Please design the frame of our two-wheeled classroom robot: 148 g, hitting walls at 1.5 m/s, 10,000 a year. Datum: floor midway between the wheels; x left, y rearward, z up, in mm.

- Two gearmotors along x at z 16: 12 wide, 10 high, 24 long, faces at x ±37.9. A 4.5 gap between gearbox plates starts 0.7 behind each face.
- Board: underside z 21.1, M2 screws at x ±15.24, y −18.5 and 23. Pilot holes, 5 wide, at (±15.2, 16); the display is screwed down above them at z 30.2.
- Four AAA cells along x, z 9.8, y −23.95, −13.05, 17.55 and 28.45. Spring contacts back onto x ±25.8, 3 N per cell.
- Ball, 12.7, on the floor at y 40.4.
- Two covers from below, about y 2.25: tabs at x ±15.5, z 6.3, 33.2 out; latch feet at z 6.2, 2.3 out.
- Skirt hooks at x ±31.1 catch under z 9.5, y ±7.5.

Everything on the list arrives from above or below, so one ABS moulding with a straight pull can hold it all. I part it at z 15.2 and give the main walls 0.6° of draft.

The cells get two bays open to the floor, and the motors a channel between them with a 1.5 mm floor at z 9.5 to 11, whose lower edges serve the skirt's hooks. Keys wedge against both ends of the 4.5 gap in each gearbox, 0.05 tight at each, so a wall impact can't shift a motor along x. Ribs 0.08 tight grip the cans.

Nuts sit in hexagonal pockets under the board's screws. Two tapered pillars, 4.85 mm at the board, pilot it and carry on up to the display, with 1.75 mm pilot holes for its screws.

The ball snaps past two curved fingers whose lips stand about 0.3 mm inside its radius. A bridge across the middle catches both latches, and four bails take the covers' tabs. The belly ends at z 2.8.

CAD program (build123d, mm):

```python
"""Chassis."""

from math import radians, sqrt, tan
from build123d import *

DRAFT = 0.6  # walls along the pull
SHUT = 3  # where one mould half shuts on the other
SIDES = (1, -1)
WHEEL_R = 16
AXLE_Z = WHEEL_R
MOTOR_W, MOTOR_H, MOTOR_FACE_X = 12, 10, 37.9
GEARBOX_L = 9
CAN_L = 15
PLATE_T, PLATE_AT = 0.7, (0, 5.2, 8.3)  # front faces of the three plates, behind the motor's face
TAB_EYE_AT = 0.8
MOTOR_L = GEARBOX_L + CAN_L
LEAD_D = 0.6
LEAD_X = MOTOR_FACE_X - MOTOR_L - TAB_EYE_AT
BOARD_Z, BOARD_T = 21.1, 1.6
BOARD_TOP = BOARD_Z + BOARD_T
BOARD_REAR = 41.1
GRID = 2.54
MOUNT_HOLE = 2.2
SCREW_X = 6 * GRID
NUT_AF = 4
NUT_SEAT = 19
DISPLAY_Y = -13
SOCKET_H = 5
HEADER_H = 2.5
CARRIER_W = 35.4
CARRIER_L = 33.5
CARRIER_EDGE = 2
CARRIER_HOLE_IN = 2.5
PILLARS = [(s * (CARRIER_W / 2 - CARRIER_HOLE_IN), DISPLAY_Y - CARRIER_EDGE + CARRIER_L - CARRIER_HOLE_IN) for s in SIDES]
PILLAR_HOLE = 5
PILLAR_PLAY = 0.15
PILLAR_LEAD = 0.3
PILLAR_TOP = BOARD_TOP + SOCKET_H + HEADER_H
PILLAR_CORE_D, PILLAR_CORE_Z = 2.6, 23
TAPPING_PILOT = 1.75
TAPPING_DEPTH = 6.2
CELL_Z = 9.8
CELL_ROOM = 10.7
FRAME_Y, BAY_MID, CELL_PITCH = 2.25, 20.75, 10.9
CELL_OUT = (BAY_MID - CELL_PITCH / 2, BAY_MID + CELL_PITCH / 2)
CELLS_Y = sorted(FRAME_Y + s * out for s in SIDES for out in CELL_OUT)
PLUS_ENDS = (1, -1, 1, -1)  # the way along x that each cell's pip points, from the front
BAYS_Y = [FRAME_Y - BAY_MID, FRAME_Y + BAY_MID]
BELLY_Z, BELLY_R, FRAME_PARTING = 2.8, 7, 15.2
FRAME_X, FRAME_OUT, FRAME_EDGE = 27.6, 33.4, 0.8
BAY_X, BAY_IN, BAY_OUT, MIDDLE_OUT = 25.8, 9.75, 31.85, 8.35
WALL, RIB = 1.5, 1.2
CHANNEL_Y, CHANNEL_TOP = MOTOR_W / 2 + 0.1, 19
CHANNEL_FLOOR = AXLE_Z - MOTOR_H / 2
CHANNEL_Z, CHANNEL_OUT = CHANNEL_FLOOR - WALL, 7.55
KEY_Y, KEY_TOP, KEY_LEAD, KEY_GRIP = 5.1, 17, 0.4, 0.05  # four keys wedge between a gearbox's front and middle plates, and hold it both ways
CRUSH_D, CRUSH_X, CRUSH_TOP, CRUSH_GRIP = 1.2, (17, 27), 17.5, 0.08  # four crush ribs grip a motor's can
BACKSTOP_H, BACKSTOP_GAP = 2.2, 0.15  # backs the end cap up against a knock on the wheel
FENCE_Y, FENCE_TOP = 4.4, 19.5  # each motor lead is laid upright against a fence
GUIDE_X, GUIDE_Y = (34.4, 35.7), 9.4
WINDOW_X, WINDOW_WALL = 4, 1.3
BRIDGE_OUT, BRIDGE_Z, BRIDGE_NOTCH_X, BRIDGE_NOTCH_OUT = 3, (4.5, 6), 2.5, 1.9
EJECTOR_D, EJECTOR_X, EJECTOR_DEPTH = 4.1, (9, 30.8), 0.1
POST_X, POST_Z, POST_LEAD, LEAF_GAP, LEAF_GAP_TOP = (23.3, 24.75), 7.3, 0.4, 5.6, 12.9
SHELF_TOP, NECK_PLAY = 16.8, 0.2  # a shelf ties each slotted rib to the wall, stops the contacts and guides their necks
LUG_W, LUG_LEAD, MINUS_LUG_X, PLUS_LUG_X = 3, 0.5, 22.75, 21.2
BOSS_D, CRADLE_Z = 7.2, 13.2
TAB_X, TAB_SLOT_W, BAIL_W, BAIL_Z = 15.5, 6.4, 8.4, (4.9, 6.2)
USB_RELIEF_X, USB_RELIEF_H = (2.2, 5.6), 1.6  # clears the legs of the USB socket
WEB_W, WEB_OUT, WEB_Z = 11, 29.9, 14.2  # the wall steps inward above each bail
BALL_D, BALL_Y, BALL_PLAY = 12.7, 40.4, 0.15
CUP_R, CUP_LIP_Z, CUP_WALL, CUP_DRAFT, CUP_REAR = BALL_D / 2 + BALL_PLAY, 3.9, 1.05, 2, 45.9
CUP_GAP_X, CUP_WEB_X, CUP_WEB_Y = 3.3, 7.1, 37.6
ROOF_Z, ROOF_REAR = (11.3, 14.2), 44
COVER_T = 1.4
STRIP_T = 0.2
NECK_W = 2.2
CONTACT_X = BAY_X
TAIL_X = CONTACT_X - STRIP_T / 2


def rect(x0, x1, y0, y1, corner=0):
    with BuildSketch() as plan:
        with Locations(((x0 + x1) / 2, (y0 + y1) / 2)):
            Rectangle(abs(x1 - x0), abs(y1 - y0))
        if corner:
            fillet(plan.vertices(), corner)
    return plan.sketch


def disc(d, x=0, y=0):
    with BuildSketch() as plan:
        with Locations((x, y)):
            Circle(d / 2)
    return plan.sketch


def outline(*points):
    """A face through the points; a point with a third number rounds its corner."""
    with BuildSketch() as shape:
        with BuildLine():
            Polyline(*(p[:2] for p in points), close=True)
        make_face()
        for p in (p for p in points if len(p) == 3):
            fillet(shape.vertices().sort_by_distance(p[:2])[0], p[2])
    return shape.sketch


def bay_rect(side, x0, x1, out0, out1):
    """A rectangle in the rear (1) or front (-1) half of the battery frame."""
    return rect(x0, x1, FRAME_Y + side * out0, FRAME_Y + side * out1)


def lean(height, angle=DRAFT):
    return height * tan(radians(angle))


def pad(plan, z, *ends, draft=DRAFT, mode=Mode.ADD):
    """Extrudes a plan from height z to each end, narrowing by the draft."""
    for end in ends:
        solid = Solid.extrude(Pos(0, 0, z) * plan.face(), (0, 0, end - z))
        if draft:
            walls = solid.faces() - solid.faces().filter_by(Axis.Z)
            solid = solid.draft(walls, Plane((0, 0, z), z_dir=(0, 0, end - z)), draft)
        add(solid, mode=mode)


def pocket(plan, z, *ends, draft=DRAFT):
    """Cuts a plan from height z to each end, widening by the draft."""
    pad(plan, z, *ends, draft=-draft, mode=Mode.SUBTRACT)


def across(profile, x0, x1, mode=Mode.ADD):
    """Extrudes a (y, z) profile from x0 to x1."""
    return extrude(Plane.YZ.offset(x0) * profile, amount=x1 - x0, dir=(1, 0, 0), mode=mode)


def along(profile, y0, y1, mode=Mode.ADD):
    """Extrudes an (x, z) profile from y0 to y1."""
    return extrude(Plane.XZ.offset(-y0) * profile, amount=y1 - y0, dir=(0, 1, 0), mode=mode)


def tab_slots():
    """The room above the four bails, in which the covers' tabs lie."""
    with BuildPart() as slots:
        for side in SIDES:
            for x in (TAB_X, -TAB_X):
                pad(bay_rect(side, x - TAB_SLOT_W / 2, x + TAB_SLOT_W / 2, BAY_OUT, FRAME_OUT + 0.4), BAIL_Z[1], BOARD_TOP, draft=-SHUT)
    return slots.part


def cup_line(r):
    """Points on a caster finger at radius r from the ball's centre: lip, belly and equator."""
    drop = BALL_D / 2 - CUP_LIP_Z
    return [(sqrt(r * r - h * h), BALL_D / 2 - h) for h in (drop, drop / 2, 0)]


def cup_body(r, top):
    """The bowl that the caster's fingers are cut from, about the ball's upright axis."""
    lip, belly, equator = cup_line(r)
    with BuildPart() as bowl:
        with BuildSketch(Plane.XZ.offset(-BALL_Y)):
            with BuildLine():
                ThreePointArc(lip, belly, equator)
                Polyline(equator, (r + lean(top - BALL_D / 2, CUP_DRAFT), top), (0, top), (0, CUP_LIP_Z), lip)
            make_face()
        revolve(axis=Axis((0, BALL_Y, 0), (0, 0, 1)))
    return bowl.part


def cup_windows():
    """The room inside the two caster fingers, open to the top beside the roof."""
    with BuildPart() as windows:
        for side in SIDES:
            pad(rect(side * CUP_GAP_X, side * 2 * CUP_R, FRAME_Y + FRAME_OUT + 0.1, BALL_Y + 2 * CUP_R), CUP_LIP_Z, BOARD_TOP, draft=-SHUT)
        add(cup_body(CUP_R, BOARD_TOP), mode=Mode.INTERSECT)
    return windows.part


def bridge_window():
    """The window between the bays, above the latch bridge."""
    with BuildPart() as window:
        pad(rect(-WINDOW_X, WINDOW_X, FRAME_Y - MIDDLE_OUT, FRAME_Y + MIDDLE_OUT), BRIDGE_Z[1], BOARD_TOP, draft=-DRAFT)
    return window.part


def frame_half(end):
    """The battery frame, filled, from its parting down to the belly or up to the board."""
    with BuildPart() as half:
        pad(rect(-FRAME_X, FRAME_X, FRAME_Y - FRAME_OUT, FRAME_Y + FRAME_OUT), FRAME_PARTING, end)
        if end < FRAME_PARTING:
            fillet(half.edges().group_by(Axis.Z)[0].filter_by(Axis.X), BELLY_R)
        fillet(half.edges().filter_by(lambda e: abs(e.center().X) > BAY_X and min(abs(e.center().Z - z) for z in (FRAME_PARTING, BOARD_Z)) > 0.1), FRAME_EDGE)
    return half.part


def motor_seat():
    """The keys, crush ribs and lead fences on the channel's walls, for the left motor."""
    middle, front = MOTOR_FACE_X - PLATE_AT[1] - KEY_GRIP, MOTOR_FACE_X - PLATE_T + KEY_GRIP
    crush_y = MOTOR_W / 2 - CRUSH_GRIP + CRUSH_D / 2 - lean(AXLE_Z - CHANNEL_FLOOR)
    fence = LEAD_X - LEAD_D / 2
    with BuildPart() as seat:
        for s in SIDES:
            for face, way in ((middle, 1), (front, -1)):
                with BuildPart(mode=Mode.PRIVATE) as key:
                    pad(rect(face, face + way * RIB, s * KEY_Y, s * (CHANNEL_Y + 0.5)), CHANNEL_FLOOR, KEY_TOP)
                    chamfer(key.edges().group_by(Axis.Z)[-1].sort_by(Axis.X)[::way][0], 2 * KEY_LEAD, KEY_LEAD,
                            reference=key.faces().sort_by(Axis.X)[::way][0])
                add(key.part)
            for x in CRUSH_X:
                pad(disc(CRUSH_D, x, s * crush_y), CHANNEL_FLOOR, CRUSH_TOP)
            pad(rect(fence - RIB, fence, s * FENCE_Y, s * (CHANNEL_Y + 0.5)), CHANNEL_FLOOR, FENCE_TOP)
    return seat.part


def contact_seat(end):
    """The slotted rib at one end of the front or rear bay, with its shelf, as (x, z)."""
    thin = lean(FRAME_PARTING - POST_Z)
    points = [(POST_X[0], FRAME_PARTING), (POST_X[0] + thin, POST_Z), (POST_X[1] - thin - POST_LEAD, POST_Z), (POST_X[1] - thin, POST_Z + 2 * POST_LEAD),
              (POST_X[1], FRAME_PARTING), (BAY_X + 0.5, FRAME_PARTING), (BAY_X + 0.5, SHELF_TOP), (POST_X[0] + lean(SHELF_TOP - FRAME_PARTING), SHELF_TOP)]
    return outline(*((end * x, z) for x, z in points))


def cell_lug(face, y):
    """The stop for one end of a cell, with its face at x = face and a lead-in below."""
    end = 1 if face > 0 else -1
    with BuildPart() as lug:
        pad(rect(face, end * (POST_X[1] - 0.3), y - LUG_W / 2, y + LUG_W / 2), FRAME_PARTING, LEAF_GAP_TOP, SHELF_TOP)
        chamfer(lug.edges().group_by(Axis.Z)[0].sort_by(Axis.X)[::end][0], LUG_LEAD)
    return lug.part


def pillar():
    """Cored from the bay, with a pilot hole for the display's screw."""
    foot = PILLAR_HOLE - PILLAR_PLAY + 2 * lean(BOARD_Z - FRAME_PARTING)
    with BuildPart() as part:
        pad(disc(foot), FRAME_PARTING, PILLAR_TOP)
        prism(disc(TAPPING_PILOT), PILLAR_TOP, PILLAR_TOP - TAPPING_DEPTH, Mode.SUBTRACT)
        chamfer(part.edges().group_by(Axis.Z)[-1], PILLAR_LEAD)
    return part.part


def prism(plan, z0, z1, mode=Mode.ADD):
    pad(plan, z0, z1, draft=0, mode=mode)


TAILS = [(-TAIL_X, y) for y in CELLS_Y] + [(TAIL_X, y) for y in BAYS_Y]

top, low = BOARD_Z, BELLY_Z - 1
belly = FRAME_OUT - lean(FRAME_PARTING - BELLY_Z)
with BuildPart() as chassis:
    # battery frame with rounded edges, and a bay at each end
    add([frame_half(BELLY_Z), frame_half(top)])
    for s in SIDES:
        for x in (TAB_X, -TAB_X):  # bails for the covers' tabs
            foot = [(x - BAIL_W / 2 - 1, CELL_Z), (x - TAB_SLOT_W / 2, BAIL_Z[0]), (x + TAB_SLOT_W / 2, BAIL_Z[0]), (x + BAIL_W / 2 + 1, CELL_Z)]
            along(outline(*foot), FRAME_Y + s * BAY_OUT, FRAME_Y + s * belly)
        pocket(bay_rect(s, -BAY_X, BAY_X, BAY_IN, BAY_OUT), FRAME_PARTING, low, top)
        pocket(bay_rect(s, -BAY_X, BAY_X, MIDDLE_OUT - 0.1, BAY_IN + 1), BELLY_Z + COVER_T, low, draft=2 * SHUT)  # the cover's seat
    # motor channel, with a guide rib beside each of the skirt's hooks
    for s in SIDES:
        pad(rect(s * (BAY_X + 0.5), s * MOTOR_FACE_X, -CHANNEL_OUT, CHANNEL_OUT), FRAME_PARTING, CHANNEL_Z, CHANNEL_TOP)
        pad(rect(s * GUIDE_X[0], s * GUIDE_X[1], -GUIDE_Y, GUIDE_Y), FRAME_PARTING, CHANNEL_Z, CHANNEL_TOP)
    pocket(rect(-MOTOR_FACE_X - 1, MOTOR_FACE_X + 1, -CHANNEL_Y, CHANNEL_Y), CHANNEL_FLOOR, top)
    for s in SIDES:
        inner = s * (WINDOW_X + WINDOW_WALL)
        pocket(rect(inner, s * BAY_X, FRAME_Y - MIDDLE_OUT, FRAME_Y + MIDDLE_OUT), CHANNEL_Z, low)
        pocket(rect(inner, s * BAY_X, CHANNEL_OUT, FRAME_Y + MIDDLE_OUT), CHANNEL_Z, top)  # light slot
        backstop = MOTOR_FACE_X - MOTOR_L - BACKSTOP_GAP
        pad(rect(s * (backstop - WALL), s * backstop, -CHANNEL_Y - 0.5, CHANNEL_Y + 0.5), CHANNEL_FLOOR, CHANNEL_FLOOR + BACKSTOP_H)
        for x in EJECTOR_X:
            pad(disc(EJECTOR_D, s * x), CHANNEL_Z, CHANNEL_Z + EJECTOR_DEPTH, draft=0, mode=Mode.SUBTRACT)
    with PolarLocations(0, 2):
        add(motor_seat())
    # window for the two latches, and the bridge that they catch on
    add(bridge_window(), mode=Mode.SUBTRACT)
    pocket(rect(-WINDOW_X, WINDOW_X, FRAME_Y - MIDDLE_OUT, FRAME_Y + MIDDLE_OUT), BRIDGE_Z[1], low)
    pad(rect(-WINDOW_X - 0.5, WINDOW_X + 0.5, FRAME_Y - BRIDGE_OUT, FRAME_Y + BRIDGE_OUT), BRIDGE_Z[1], BRIDGE_Z[0])
    for s in SIDES:
        pocket(bay_rect(s, -BRIDGE_NOTCH_X, BRIDGE_NOTCH_X, BRIDGE_NOTCH_OUT, BRIDGE_OUT + 1), BRIDGE_Z[1], low)
    # in each bay: slotted ribs for the contacts, cradles for the cells and bosses for the nuts
    for s in SIDES:
        y = FRAME_Y + s * BAY_MID
        for end in SIDES:
            x = end * SCREW_X
            along(contact_seat(end), FRAME_Y + s * (BAY_IN - 0.5), FRAME_Y + s * (BAY_OUT + 0.5))
            pad(bay_rect(s, x - RIB / 2, x + RIB / 2, BAY_IN - 0.5, WEB_OUT + 0.5), FRAME_PARTING, CRADLE_Z, top)
            pad(bay_rect(s, end * TAB_X - WEB_W / 2, end * TAB_X + WEB_W / 2, WEB_OUT, BAY_OUT + 0.5), FRAME_PARTING, WEB_Z, top)
            pad(disc(BOSS_D, x, y), FRAME_PARTING, top)
            for out in CELL_OUT:
                pocket(bay_rect(s, end * (POST_X[0] - 0.5), end * (POST_X[1] + 0.5), out - LEAF_GAP / 2, out + LEAF_GAP / 2), LEAF_GAP_TOP, low)
                across(disc(CELL_ROOM, FRAME_Y + s * out, CELL_Z), x - RIB, x + RIB, Mode.SUBTRACT)
            with BuildSketch(mode=Mode.PRIVATE) as nut:
                with Locations((x, y)):
                    RegularPolygon(NUT_AF / 2 + 0.05, 6, major_radius=False)
            pocket(nut.sketch, NUT_SEAT, CRADLE_Z - 1)
            pad(disc(MOUNT_HOLE + 0.1, x, y), NUT_SEAT, top, draft=0, mode=Mode.SUBTRACT)
    for x, y in TAILS:
        end, half = 1 if x > 0 else -1, (NECK_W + NECK_PLAY) / 2
        pocket(rect(end * POST_X[1], end * BAY_X, y - half, y + half), FRAME_PARTING, SHELF_TOP)
    for y, plus in zip(CELLS_Y, PLUS_ENDS):
        add([cell_lug(plus * PLUS_LUG_X, y), cell_lug(-plus * MINUS_LUG_X, y)])
    add(tab_slots(), mode=Mode.SUBTRACT)
    # pillars for the board and the display, on the rear cradles
    with Locations(*PILLARS):
        add(pillar())
    for x, y in PILLARS:
        pocket(disc(PILLAR_CORE_D, x, y), PILLAR_CORE_Z, CRADLE_Z - 1)
    # caster cup: two fingers on webs, and a ribbed roof that the ball bears on
    wall_y = FRAME_Y + BAY_OUT + 0.5
    with BuildPart(mode=Mode.PRIVATE) as fingers:
        for s in SIDES:
            pad(rect(s * (CUP_GAP_X + 0.5), s * 2 * CUP_R, wall_y + 1, CUP_REAR + 0.1), FRAME_PARTING, CUP_LIP_Z)
        add(cup_body(CUP_R + CUP_WALL, FRAME_PARTING), mode=Mode.INTERSECT)
    add(fingers.part)
    for s in SIDES:
        pad(rect(s * (CUP_GAP_X + 1), s * CUP_WEB_X, wall_y - 0.3, CUP_WEB_Y), FRAME_PARTING, BALL_D / 2 - 1)
    pad(rect(-CUP_GAP_X, CUP_GAP_X, wall_y, ROOF_REAR), ROOF_Z[1], ROOF_Z[0])
    pad(rect(-RIB / 2, RIB / 2, wall_y, BOARD_REAR - 0.5), ROOF_Z[1], top)
    add(cup_windows(), mode=Mode.SUBTRACT)
    for s in SIDES:
        pocket(bay_rect(1, s * USB_RELIEF_X[0], s * USB_RELIEF_X[1], BAY_OUT - 1, FRAME_OUT + 1), top - USB_RELIEF_H, top, draft=2 * SHUT)
    with Locations((0, BALL_Y, BALL_D / 2 - BALL_PLAY + 0.03)):
        Sphere(CUP_R - 0.03, rotation=(0, 0, 90), mode=Mode.SUBTRACT)

result = chassis.part
```
